Back cover of a microscope camera; it also takes away the heat. Datum: centre of its joint face, height h rearward, seen from behind.

- Joint: 80 x 80 mm frame, R12. Four M2.5 x 8 screws on a 66 mm square, heads 5 across; 6.5 mm of each must pass the joint.
- Controller chip: 10 x 10 at (-1, -16), top at h = 3.89, giving 0.4 W. A 3 mm soft pad on it wants 10 to 25% squeeze.
- USB socket: 12 wide, 12.9 high, centred at y = 0, h = 9.54, face at x = -33.2, opening toward -x.
- Plug grip: 17 wide, 15 high, centred at h = 9.87.
- A foam frame, 17.2 x 18.1, sticks behind the wall round the socket.
- Inside: a 62 x 52 board up to h = 2.69.
- Height limit: h = 32.
- Splashes and ethanol wipes; black; no fan.
- Quantity: 5,000 a year.

Heat, thin walls and 5,000 pieces a year point to die-cast A380, powder coated outside, with joint face and pedestal end skimmed bare.

The tray has 2 mm walls and 3 degrees of draft. Its corners are scooped down to the 1.5 mm rim, so the screws reach as far as they must. On the socket's side the wall steps in to 34.2 mm from the centre, in a bay 19.5 mm wide that takes the grip. The port is milled, which saves a slide in the die: a closed window of 13.2 x 14.1 mm with its sill 1 mm above the bay's floor, so splashes run off. The back stands 21.5 mm high, enough for the foam's land inside.

A pedestal ends 2.4 mm above the chip and squeezes the pad by 20%. It is a cross of two 4.2 mm ribs, because a solid block would cool slowly and turn porous. Five ribs on the back, 4 mm high, add cooling surface.

The model, in CadQuery:

```python
"""Rear shell, built up rearward from its joint face. Only the values in _Z run forward, from the front shell's joint face, which lies BAND ahead of this one."""

import math
import cadquery as cq

SIDE, CORNER, RIM, BAND = 80, 12, 1.5, 2.5
DRAFT, CORE_DRAFT, BLEND = 1.5, 3, 0.8
CASE_PITCH = 66
CASE_HOLE = 2.7
TRAY, TRAY_H, BACK_H, BACK_SLOPE, BACK_BLEND = 78, 14.5, 21.5, 35, 3
SCOOP_AT, SCOOP_R = (29, 30), 4.5
BAY_AT, BAY_W, BAY_R = 34.2, 19.5, 1.5
PORT_PLAY, PORT_R = 0.6, 1
RIB_L, RIB_AT, FIN_T, FIN_H = 68, 15, 2.2, 25.5
FIN_L, FINS = 50, 3  # between the two ribs
REAR_WALL, PEDESTAL = 2, (11.5, 4.2)  # span and thickness of its two ribs at their root
MOUNT_FOCUS = 17.526
COLLAR_Z = 15.5
FILTER = (14, 17.5, 1)
IMAGE_H = 0.7
SENSOR_GLASS = 0.4
BOARD_Z = round(COLLAR_Z - MOUNT_FOCUS - (FILTER[2] + SENSOR_GLASS) / 3 - IMAGE_H, 2)  # glass moves the image back by a third of its thickness
BOARD = (62, 52, 2)
CHIP, CHIP_AT = (10, 10, 1.2), (-1, -16)
PAD_GAP = 2.4
TOP_Z = BOARD_Z - BOARD[2]
PEDESTAL_H = -BAND - TOP_Z + CHIP[2] + PAD_GAP
SOCKET = (18.3, 12, 12.9)
FOOT_H = 0.4
SOCKET_Z = TOP_Z - FOOT_H  # a plug's grip up to 16.5 high clears the rim
PORT_H = -BAND - SOCKET_Z + SOCKET[2] / 2  # to the middle of port and socket


def level(z):
    return cq.Workplane("XY", origin=(0, 0, z))


def lean(height, angle):
    return height * math.tan(math.radians(angle))


def rounded(width, height, radius):
    return cq.Sketch().rect(width, height).vertices().fillet(radius)


def edges_at(body, *levels):
    return body.edges().filter(lambda e: any(abs(e.Center().z - z) < 0.01 for z in levels))


def seams(body, *parts):
    """The edges of a body where its parts meet, which none of the parts has itself."""
    own = cq.Compound.makeCompound([e for part in parts for e in part.edges().vals()])
    return body.edges().filter(
        lambda e: cq.Vertex.makeVertex(*e.positionAt(0.5).toTuple()).distance(own) > 0.001
    )


def crown(side, corner, foot, shoulder, top, draft, slope):
    """A rounded square that rises with draft to its shoulder, then slopes in to a flat top."""
    inset = lean(shoulder - foot, draft)
    upper = (
        level(shoulder)
        .placeSketch(rounded(side - 2 * inset, side - 2 * inset, corner - inset))
        .extrude(top - shoulder, taper=slope)
    )
    return (
        level(foot)
        .placeSketch(rounded(side, side, corner))
        .extrude(shoulder - foot, taper=draft)
        .union(upper)
    )


def tray(wall=0):
    """The rear shell's tray with its corner scoops and port bay; with a wall, the room inside it."""
    foot, shoulder = -1 if wall else RIM, TRAY_H - lean(wall, BACK_SLOPE / 2)
    side = TRAY - 2 * wall + 2 * lean(RIM - foot, CORE_DRAFT)
    grow = wall + lean(BACK_H - RIM, CORE_DRAFT)
    body = crown(side, CORNER - wall, foot, shoulder, BACK_H - wall, CORE_DRAFT, BACK_SLOPE)
    body = edges_at(body, shoulder, BACK_H - wall).fillet(BACK_BLEND)
    scoops = (
        level(BACK_H)
        .rarray(SIDE, SIDE, 2, 2)
        .placeSketch(rounded(*(SIDE - 2 * (at - grow) for at in SCOOP_AT), SCOOP_R + grow))
        .extrude(foot - BACK_H, taper=CORE_DRAFT)
    )
    bay = (
        level(BACK_H)
        .pushPoints([(-SIDE / 2, 0)])
        .placeSketch(rounded(SIDE - 2 * (BAY_AT - grow), BAY_W + 2 * grow, BAY_R + grow))
        .extrude(foot - BACK_H, taper=CORE_DRAFT)
    )
    hollowed = body.cut(scoops).cut(bay)
    return (
        seams(hollowed, body, scoops, bay)
        .filter(lambda e: e.Center().z > foot + 0.1)
        .fillet(BLEND)
    )


def fin(length, foot, top, thickness):
    """A drafted rib along x, with these sizes at its top."""
    grow = 2 * lean(abs(top - foot), CORE_DRAFT)
    body = (
        level(foot)
        .placeSketch(rounded(length + grow, thickness + grow, BLEND + grow / 2))
        .extrude(top - foot, taper=CORE_DRAFT)
    )
    return edges_at(body, top).fillet(0.5)


def join(body, part):
    """Adds a part to a body and blends the seam between them."""
    return seams(body.union(part), body, part).fillet(BLEND)


rib = fin(RIB_L, TRAY_H, FIN_H, FIN_T).val()
ribs = cq.Workplane("XY").rarray(1, 2 * RIB_AT, 1, 2).eachpoint(lambda loc: rib.moved(loc))
shell = join(tray(), ribs)

small_fin = fin(FIN_L, TRAY_H, FIN_H, FIN_T).val()
fins = (
    cq.Workplane("XY")
    .rarray(1, 2 * RIB_AT / (FINS + 1), 1, FINS)
    .eachpoint(lambda loc: small_fin.moved(loc))
)
shell = join(shell, fins)

rim = level(0).placeSketch(rounded(SIDE, SIDE, CORNER)).extrude(RIM, taper=DRAFT)
shell = shell.union(edges_at(rim, RIM).fillet(0.3))
ledge = shell.faces("|Z").filter(lambda f: abs(f.Center().z - RIM) < 0.01).val()
shell = shell.newObject(ledge.innerWires()[0].Edges()).fillet(0.5)
shell = shell.cut(tray(REAR_WALL))

# Pedestal of two crossed ribs, solid over the controller's die
cross = cq.Sketch().rect(*PEDESTAL).rect(*reversed(PEDESTAL)).clean().vertices().fillet(BLEND)
pedestal = (
    cq.Workplane("XY", origin=(*CHIP_AT, BACK_H - REAR_WALL / 2))
    .placeSketch(cross)
    .extrude(PEDESTAL_H - BACK_H + REAR_WALL / 2, taper=DRAFT)
)
shell = join(shell, pedestal)

# The port is a closed window; its sill stands above the bay's floor
port = (
    cq.Workplane("YZ", origin=(-SIDE / 2, 0, PORT_H))
    .placeSketch(rounded(SOCKET[1] + 2 * PORT_PLAY, SOCKET[2] + 2 * PORT_PLAY, PORT_R))
    .extrude(SIDE / 2 - BAY_AT + 2 * REAR_WALL)
)
case_holes = level(0).rarray(CASE_PITCH, CASE_PITCH, 2, 2).circle(CASE_HOLE / 2).extrude(BACK_H)

result = shell.cut(port).cut(case_holes)
```
